Inside a car alternator's regulator, one conductor moulded into the plastic housing joins an M5 supply stud to the circuit board and the lower carbon brush, carrying 5.5 A in air of up to 100 °C; 100,000 are needed a year. Measured from the stud's centre at its seat (x, y, height in mm), the solder pad is centred at -3.1 / 15.3 / -0.15 in a pocket whose edge is at x = -1.2, and a mould pin stands there for a 1.4 mm hole. The brush's 0.9 mm lead runs along y at x = 13.4, height -11.7, inside a 4.3 mm spring that presses up to 3 N on a seat needed at y = 44.5; the housing supports that seat round a 4.5 mm bore against a 50 N pull on the lead, and the channel's side wall, x = 7.6 to 10.1, is free for the conductor.

The spring seat stands square to the plane of the stud and pad, so I fold one strip rather than join pieces: 0.6 mm brass C260 from a progressive die, then tinned for soldering.

- **Lug:** 8 mm outside with a 5.3 mm bore for the M5 stud.
- **Run:** 2.8 mm wide at its narrowest, so 2.8 × 0.6 = 1.7 mm² carries 5.5 A at 3.3 A/mm².
- **Leg:** it turns down at x = 8.5 to 9.1, leaving about 0.9 mm of plastic outside it and 1 mm towards the brush.
- **Tab:** a second bend forms the spring seat. It is 5.8 mm high, so it overlaps the 4.5 mm bore by 0.65 mm above and below and rests on plastic when the lead is pulled.

A 120° countersink, 2.7 mm wide, leads the wire into a 1.3 mm hole. Both bends have an inside radius of one thickness. The tongue's 1.4 mm hole sits on the mould pin and later takes the solder.

The part in FreeCAD (millimetres):

```python
"""Supply track. D+: from the ring lug to the board and the lower brush.

The stud's centre at its seat is at (23.2, -11.3, -3) here, not at the origin; the axes point the same way as in the brief.
"""

import math

import FreeCAD as App
import Part
from FreeCAD import Vector

PARTING = -2.4
BORE = 5.3  # ISO 273 fine clearance for the M5 supply stud
LUG = (23.2, -11.3)
LUG_R = 4
LUG_W = 6.4
LUG_BLEND = 1
POCKET_W = 22
BOX_X = 36.6
BOX_PARTING = -9.7
BRUSH_PITCH = 10
BRUSH_Z = (BOX_PARTING + BRUSH_PITCH / 2, BOX_PARTING - BRUSH_PITCH / 2)
SEAT_Y = 33.2
LEAD_HOLE, FUNNEL_D, FUNNEL_ANGLE = 1.3, 2.7, 120  # a countersink in the tab leads the tip in
TRACK_T, BEND_R = 0.6, 0.6
TRACK_Z = PARTING - TRACK_T
BEND = BEND_R + TRACK_T
TONGUE_L = 3.6
TONGUE_X = POCKET_W - TONGUE_L
SUPPLY_Y = (1.8, 6.2)
TONGUE_HOLE, PILOT_AT = 1.4, 1.7  # the hole in the tongue sits on a pin of the mould, and later takes the solder
SUPPLY_PILOT = (TONGUE_X + PILOT_AT, sum(SUPPLY_Y) / 2)
LEG_X, LEG_Y = 31.7, (15.2, 19.2)  # the leg lies in the brush channel's side wall
TAB_H = 5.8  # plastic backs the tab all round the spring bore
TAB_END = BOX_X + TAB_H / 2
LEG_TOP, TAB_START = TRACK_Z - BEND_R, SEAT_Y - BEND_R
STEM = (LUG[0] - LUG_W / 2, LUG[0] + LUG_W / 2)
SUPPLY_RUN = [  # beyond the lug
    (STEM[0], LUG[1], 0), (STEM[1], LUG[1], 0), (STEM[1], -4.9, 1), (25.8, -3.5, 1), (25.8, 8.5, 1), (29.8, 13, 1), (29.8, LEG_Y[0], 0.5),
    (LEG_X - BEND_R, LEG_Y[0], 0), (LEG_X - BEND_R, LEG_Y[1], 0), (23, LEG_Y[1], 1), (23, SUPPLY_Y[1], 0.4), (TONGUE_X, SUPPLY_Y[1], 0.5),
    (TONGUE_X, SUPPLY_Y[0], 0.5), (23, SUPPLY_Y[0], 0.4), (23, -1.2, 0.5), (STEM[0], -2.5, 1)]
TAB_Z = (BRUSH_Z[1] - TAB_H / 2, BRUSH_Z[1] + TAB_H / 2)
SUPPLY_LEG = [  # in y and z
    (LEG_Y[0], LEG_TOP, 0), (LEG_Y[0], -8.5, 2), (23.2, TAB_Z[0], 2), (TAB_START, TAB_Z[0], 0), (TAB_START, TAB_Z[1], 0), (24.7, TAB_Z[1], 1),
    (LEG_Y[1], -7, 1), (LEG_Y[1], LEG_TOP, 0)]
SUPPLY_TAB = [(LEG_X + BEND, TAB_Z[0], 0), (TAB_END, TAB_Z[0], 0.8), (TAB_END, TAB_Z[1], 0.8), (LEG_X + BEND, TAB_Z[1], 0)]  # in x and z


def polygon_face(points):
    return Part.Face(Part.makePolygon(points + points[:1]))


def flat(corners):
    """A flat shape from its corners and their radii."""
    shape = polygon_face([Vector(x, y, 0) for x, y, _ in corners]).extrude(Vector(0, 0, TRACK_T))
    for x, y, radius in corners:
        if radius:
            middle = Vector(x, y, TRACK_T / 2)
            edges = [e for e in shape.Edges if e.CenterOfMass.distanceToPoint(middle) < 1e-5]
            shape = shape.makeFillet(radius, edges)
    return shape


def supply_run():
    run = flat(SUPPLY_RUN)
    run.Placement = App.Placement(Vector(0, 0, TRACK_Z), App.Rotation())
    lug = Part.makeCylinder(LUG_R, TRACK_T, Vector(*LUG, TRACK_Z))
    run = run.fuse(lug).removeSplitter()
    neck = [
        e for e in run.Edges
        if abs(e.CenterOfMass.z - (TRACK_Z + TRACK_T / 2)) < 1e-5
        and LUG[1] + LUG_BLEND < e.CenterOfMass.y < LUG[1] + LUG_R]
    run = run.makeFillet(LUG_BLEND, neck)
    run = run.cut(Part.makeCylinder(BORE / 2, TRACK_T, Vector(*LUG, TRACK_Z)))
    return run.cut(Part.makeCylinder(TONGUE_HOLE / 2, TRACK_T, Vector(*SUPPLY_PILOT, TRACK_Z)))


leg_bend = polygon_face([
    Vector(LEG_X - BEND_R, LEG_Y[0], TRACK_Z),
    Vector(LEG_X - BEND_R, LEG_Y[1], TRACK_Z),
    Vector(LEG_X - BEND_R, LEG_Y[1], PARTING),
    Vector(LEG_X - BEND_R, LEG_Y[0], PARTING),
]).revolve(Vector(LEG_X - BEND_R, 0, LEG_TOP), Vector(0, 1, 0), 90)

leg = flat(SUPPLY_LEG)
leg.Placement = App.Placement(Vector(LEG_X, 0, 0), App.Rotation(Vector(1, 1, 1), 120))  # x to y, y to z

tab_bend = polygon_face([
    Vector(LEG_X, TAB_START, TAB_Z[0]),
    Vector(LEG_X, TAB_START, TAB_Z[1]),
    Vector(LEG_X + TRACK_T, TAB_START, TAB_Z[1]),
    Vector(LEG_X + TRACK_T, TAB_START, TAB_Z[0]),
]).revolve(Vector(LEG_X + BEND, TAB_START, 0), Vector(0, 0, -1), 90)

tab = flat(SUPPLY_TAB)
tab.Placement = App.Placement(Vector(0, SEAT_Y + TRACK_T, 0), App.Rotation(Vector(1, 0, 0), 90))  # y to z

track = supply_run().multiFuse([leg_bend, leg, tab_bend, tab]).removeSplitter()

# The lead's hole in the tab; no mould pin passes through it, as the mould's side cores shut on the tab's two faces.
lead_at = Vector(BOX_X, SEAT_Y, BRUSH_Z[1])
funnel_depth = (FUNNEL_D - LEAD_HOLE) / 2 / math.tan(math.radians(FUNNEL_ANGLE / 2))
track = track.cut(Part.makeCylinder(LEAD_HOLE / 2, TRACK_T, lead_at, Vector(0, 1, 0)))
track = track.cut(Part.makeCone(FUNNEL_D / 2, LEAD_HOLE / 2, funnel_depth, lead_at, Vector(0, 1, 0)))

result = track
Part.show(result)
```
